A camera lift on a pipe crawler swings on two parallel links. This part anchors the lower one to the hull and ends the lift's upward travel.

- Datum: the link's rear pivot, with the link lying level and pointing forward.
- The link is 14 mm wide and 11 mm high with a round end. It turns on a 6 mm pin and is 117 mm long between pivots.
- It must stop after rising 43.5 degrees.
- A hand may push the camera against that stop with 100 N along its path.
- The hull floor is aluminium, 7 mm thick, and lies 10 mm below the datum.
- The well is 34 mm wide. Its rear wall is 8.5 mm behind the datum, and a transmitter hangs 29 mm above it.
- Open to sewage and grit.
- One per crawler, 200 a year.

A push of 100 N on a 117 mm link becomes large at any stop that fits in this well. I put the stop 19 mm along the link from its pivot, where it takes 100 x 117 / 19 = 616 N. An 8 mm dowel held at both ends carries that at about 6 MPa in shear, and gives the link a round steel face to meet.

The body is one piece of 6061, milled 30 mm wide. A 14.3 mm slot guides the link with 0.15 mm on each side and leaves two cheeks of nearly 8 mm, which hold the pivot dowel and the stop dowel in reamed press fits. Both holes are made in one set-up, since their spacing sets the end of travel.

The stop tries to tip the part backward. Its two M4 screws are therefore at the front of the 3 mm foot, 24 mm ahead of the rear edge, and share about 500 N.

CAD program (build123d, mm):

```python
"""Link clevis.

x runs across from the middle of the part, y rearward, z up. The datum, the link's rear pivot, is at y = 89, z = 31.5.
"""

from math import acos, cos, radians, sin, tan
from typing import NamedTuple
from build123d import *

ADD = Mode.ADD
CUT = Mode.SUBTRACT
LEFT, RIGHT = 1, -1
SIDES = (LEFT, RIGHT)
DOWN = (0, 0, -1)
COARSE = {1.6: 0.35, 2: 0.4, 2.5: 0.45, 3: 0.5, 4: 0.7, 5: 0.8, 6: 1, 8: 1.25}
CLEAR = {1.6: 1.8, 2: 2.4, 2.5: 2.9, 3: 3.4, 4: 4.5, 5: 5.5}
SUNK_HEAD = {1.6: 3.2, 2: 4.5, 2.5: 5.6, 3: 6.7, 4: 9}
LEAD_IN = 0.3
TIGHT = 0.02


class Holes(NamedTuple):
    """Like holes, each from its mouth in "at" along "way". Kinds: drill, flat, ream, bore, tap."""
    name: str
    at: list
    way: tuple
    d: float
    depth: float
    kind: str = "drill"
    through: bool = False
    counterbore: tuple = ()
    sink: float = 0
    fine: float = 0
    lead: float = LEAD_IN

    @property
    def pitch(self):
        return self.fine or COARSE[self.d]

    @property
    def pilot(self):
        """Diameter and depth of the drill that goes first."""
        if self.kind == "tap":
            return round(self.d - self.pitch, 2), self.depth + 1.5 * self.pitch + 0.15
        if self.kind == "ream":
            return round(self.d - 0.2, 1), self.depth + 0.6
        return self.d, self.depth


def clearance(name, at, way, m, depth, counterbore=(), sunk=False):
    return Holes(name, at, way, CLEAR[m], depth, through=True, counterbore=counterbore, sink=SUNK_HEAD[m] if sunk else 0)


def polar(r, angle):
    return r * cos(radians(angle)), r * sin(radians(angle))


def oblong(u0, u1, v0, v1, r=0):
    return [(u0, v0, r), (u1, v0, r), (u1, v1, r), (u0, v1, r)]


TYRE_R = 45
AXLE_Z = TYRE_R
HULL_H = 61
DECK_Z = AXLE_Z + HULL_H / 2
WELL_Z = 21.5
ARM_L, LIFT = 117, 43.5
LINK_FRONT = (-28, 31.5)
LINK_REAR = (LINK_FRONT[0] + ARM_L, LINK_FRONT[1])
PIN_D = 6
LINK_X, LINK_R = 7, 5.5
CLEVIS_X, CLEVIS_T, CLEVIS_SCREWS = 15, 3, [(s * 11, 71) for s in SIDES]
STOP_D, STOP_LEVER, STOP_RIM, CLEVIS_Y = 8, 19, 6.3, (66, 95)
STOP_AT = tuple(pivot + along + across for pivot, along, across in zip(LINK_REAR, polar(STOP_LEVER, 180 - LIFT), polar(LINK_R + STOP_D / 2, 90 - LIFT)))
CLEVIS_PROFILE = [(CLEVIS_Y[0], WELL_Z), (CLEVIS_Y[1], WELL_Z), (CLEVIS_Y[1], 36, 10), (STOP_AT[0] + 5, STOP_AT[1] + STOP_RIM, 6), (STOP_AT[0] - STOP_RIM, STOP_AT[1] + STOP_RIM, 6),
                  (STOP_AT[0] - STOP_RIM, WELL_Z + CLEVIS_T), (CLEVIS_Y[0], WELL_Z + CLEVIS_T)]
CLEVIS_HOLES = [Holes("link dowel", [(CLEVIS_X, *LINK_REAR)], (-1, 0, 0), PIN_D - TIGHT, 2 * CLEVIS_X, "ream", True),
                Holes("stop dowel", [(CLEVIS_X, *STOP_AT)], (-1, 0, 0), STOP_D - TIGHT, 2 * CLEVIS_X, "ream", True),
                clearance("clevis screws", [(x, y, WELL_Z + CLEVIS_T) for x, y in CLEVIS_SCREWS], DOWN, 4, CLEVIS_T)]


def path(points):
    """The (start, middle or None, end) of each line and arc of a closed outline; a third number rounds its corner."""
    ends = []
    for before, here, after in zip(points[-1:] + points[:-1], points, points[1:] + points[:1]):
        corner, r = Vector(*here[:2]), here[2] if len(here) > 2 else 0
        a, b = (Vector(*before[:2]) - corner).normalized(), (Vector(*after[:2]) - corner).normalized()
        half = acos(max(-1, min(1, a.dot(b)))) / 2
        ends.append((corner + a * (r / tan(half)), corner + (a + b).normalized() * (r / sin(half) - r), corner + b * (r / tan(half))) if r else (corner, None, corner))
    out = []
    for this, following in zip(ends, ends[1:] + ends[:1]):
        out += [this] * (this[1] is not None) + [(this[2], None, following[0])]
    return out


def wire(steps):
    return Wire([Edge.make_line(a, b) if m is None else Edge.make_three_point_arc(a, m, b) for a, m, b in steps])


def outline(points):
    return Face(wire(path(points)))


def slab(sketch, axis, a, b, mode=ADD):
    """Extrudes a sketch or outline from a to b along x (drawn in y, z), y (in x, z) or z (in x, y)."""
    face = outline(sketch) if isinstance(sketch, list) else sketch
    plane = {"x": Plane.YZ.offset(min(a, b)), "y": Plane.XZ.offset(-max(a, b)), "z": Plane.XY.offset(min(a, b))}[axis]
    return extrude(plane * face, abs(b - a), dir=plane.z_dir, mode=mode)


def on(point, way, x_dir=None):
    return Location(Plane(origin=point, z_dir=way, x_dir=x_dir))


def drill(*groups):
    """Cuts holes with their counterbores, countersinks, lead-ins and drill points."""
    for h in groups:
        r, (first, deep) = h.d / 2, h.pilot
        if h.counterbore:
            mouth = [(h.counterbore[0] / 2, 0), (h.counterbore[0] / 2, h.counterbore[1]), (r, h.counterbore[1])]
        else:
            rim = h.sink / 2 - r if h.sink else h.lead * (h.kind in ("ream", "bore"))
            mouth = [(r + rim, 0), (r, rim)] if rim else [(r, 0)]
        if h.through or h.kind in ("flat", "bore"):
            end = [(r, h.depth), (0, h.depth)]
        else:
            end = [(r, h.depth), *[(first / 2, h.depth), (first / 2, deep)] * (first < h.d), (0, deep + first / 2 * tan(radians(20)))]
        tool = Solid.revolve(Plane.XZ * outline([(0, 0), *mouth, *end]), 360, Axis.Z)
        add([on(p, h.way) * tool for p in h.at], mode=CUT)


with BuildPart() as clevis:
    slab(CLEVIS_PROFILE, "x", -CLEVIS_X, CLEVIS_X)
    slab(oblong(-LINK_X - 0.15, LINK_X + 0.15, *CLEVIS_Y), "z", WELL_Z + CLEVIS_T, DECK_Z, CUT)
    drill(*CLEVIS_HOLES)

result = clevis.part
```
